A cast-iron box at the foot of a robot holds its circuit board and battery. A 3 mm steel lid closes it from above, and this piece keeps coolant out of the joint.

- Datum: centre of the box's opening, which is 145 long (X) and 168 wide (Y), on a milled face.
- The lid measures 183 × 206, with corners of R10.
- Fourteen M5 screws hold it: at X±27.5 and ±82.5 on both lines Y±94, and at Y0 and ±47 on both lines X±82.5.
- IP67, with oily coolant; the lid comes off for a battery change.
- 1,500 a year.

The screws are 55 mm apart at most, close enough for a thin lid to press flat rubber evenly. So a plain sheet gasket does, and the milled face needs no groove.

NBR stands oily coolant. At 1 mm thick it is drawn down by a fifth, to 0.8 mm, which takes up small waves in the lid.

The outline is the lid's own, so that the two line up by eye. The window is 147 × 170 mm, set back 1 mm from the opening on every side, so no rubber hangs into the box when the gasket is laid. That leaves a land 18 mm wide. The 5.5 mm holes run down its middle, with 6.25 mm of rubber on either side of each. Rubber keeps its volume: drawn down by a fifth, the land spreads to 18 / 0.8 = 22.5 mm, or 2.25 mm at each edge. A lip of up to 1.25 mm then stands into the opening, where it does no harm.

It is cut in one stroke on a steel-rule die, holes included, and stays in one piece when the lid is lifted.

The part in OpenSCAD (millimetres):

```openscad
/*
Lid gasket.

X and Y are measured from the axis that the robot swings round: the centre of the box's opening is at X-285.5, Y0. Z0 is the milled face.
*/

$fn = 96;

eps = 0.01;

GASKET = 1;
CLEAR = 5.5;  // M5
LID_WINDOW = [-358, -213, -84, 84];  // X from, to, Y from, to
LID_LAP = 19;
LID_SCREWS = [
    for (x = [-368 : 55 : -203], y = [-94, 94]) [x, y],
    for (x = [-368, -203], y = [-47, 0, 47]) [x, y]
];

// A rounded rectangle.
module oblong(u0, u1, v0, v1, r) {
    hull()
        for (u = [u0 + r, u1 - r], v = [v0 + r, v1 - r])
            translate([u, v]) circle(r);
}

module lapped(window, lap) {
    oblong(window[0] - lap, window[1] + lap, window[2] - lap, window[3] + lap, 10);
}

difference() {
    linear_extrude(GASKET) lapped(LID_WINDOW, LID_LAP);

    translate([0, 0, -eps])
        linear_extrude(GASKET + 2 * eps) {
            lapped(LID_WINDOW, 1);
            for (spot = LID_SCREWS)
                translate(spot) circle(d = CLEAR);
        }
}
```
